- Job: stiffens the bent arm that hangs a drone's camera from its yaw motor; one on each side. 240 a year.
- Datum: where the roll and pitch axes cross; distances run back and up.
- Arm: 2.5 mm 5052 sheet, bent once at 4 mm inside radius. The top's underside is 124.5 up; the back's front face is 83 back.
- The top's side edge is 33 mm from the middle, from 23 to 70 back; behind that it widens to 40.
- The back has a notch 12.3 mm high, centred 70 up, spanning 30.9 to 35.1 mm from the middle. Towards the middle it opens into a window, which spans 23 to 33 mm from the middle and 32 to 112 up.
- Load: about 0.7 kg of motor and camera on the back, shaken by rotor vibration.
- Keep out: within 85 mm of the roll axis wherever less than 60 back. A screwdriver passes 40 mm from the middle, 63 back.

An L of flat sheet flexes at its bend. A web on each side turns it into a channel, and the web works best if it is deepest at the corner. The brace is flat 2 mm 5052, the same alloy as the arm, so it can be welded to it.

Along the top it is 11.5 mm deep at the front and deepens towards the corner. Down the back it narrows from 20 to 9 mm and ends 16 mm above the roll axis. The inner edge stays clear of the swinging camera.

The upper edge lies against the side of the narrow top, then steps under the wider part at 69.7 mm. A 12 mm tab enters the notch in the back. Together they set the brace's height and how far back it sits, but not its lean: the notch stops the tab outwards only. A 66 mm spacer between the feet of the two braces, with both clamped against it, keeps them upright until they are tacked. A cut corner clears the arm's bend, and an 18 mm hole saves about 1.4 g. At 2 mm thick, the brace leaves the screwdriver's path open.

The model, in build123d:

```python
"""Brace. Closes each side of the yaw arm into a channel: it lies along the edge of the top, and its tab in a notch of the back. X runs back, Y up."""

from build123d import *

BELLY_Z = -46
BELLY_T = 5
PLATE_Z = BELLY_Z - BELLY_T  # underside of the belly plate
GIMBAL_Z = -224
YAW_OFFSET = 23  # the yaw axis lies this far behind, over the centre of mass of all that it turns
HANGER_L = 35
DAMPER_H = 14
HANGER_Z = PLATE_Z - HANGER_L
FLOAT_Z = HANGER_Z + DAMPER_H
BIG_MOTOR = (46, 18, 25)
ARM_T = 2.5
ARM_BEND_R = 4
YAW_ARM_BACK = 83
YAW_ARM_Z = FLOAT_Z - BIG_MOTOR[2]
BRACE_T = 2
BRACE_DEPTH = (9, 20)
BRACE_FOOT = 16
BRACE_KNEE = 36
BRACE_SHOULDER, BRACE_TAB_Z, BRACE_TAB = 70, 70, 12  # where the top widens, behind the pitch axis; the tab in the back, above the roll axis
YAW_ARM_UNDER = YAW_ARM_Z - ARM_T - GIMBAL_Z  # above the roll axis

back, under, (foot, deep), corner, shoulder = YAW_ARM_BACK, YAW_ARM_UNDER, BRACE_DEPTH, ARM_BEND_R + 0.5, BRACE_SHOULDER - 0.3
with BuildPart() as brace:
    with BuildSketch():
        Polygon(
            (back, BRACE_FOOT), (back, under - corner), (back - corner, under), (shoulder, under), (shoulder, under + ARM_T), (YAW_OFFSET, under + ARM_T),
            (YAW_OFFSET, under - foot), (back - deep, under - BRACE_KNEE), (back - foot, BRACE_FOOT), align=None,
        )
        with Locations((back, BRACE_TAB_Z)):
            Rectangle(2 * ARM_T, BRACE_TAB)
        with Locations((back - deep, under - BRACE_KNEE / 2 + 1)):
            Circle(foot, mode=Mode.SUBTRACT)
    extrude(amount=BRACE_T)

result = brace.part
```
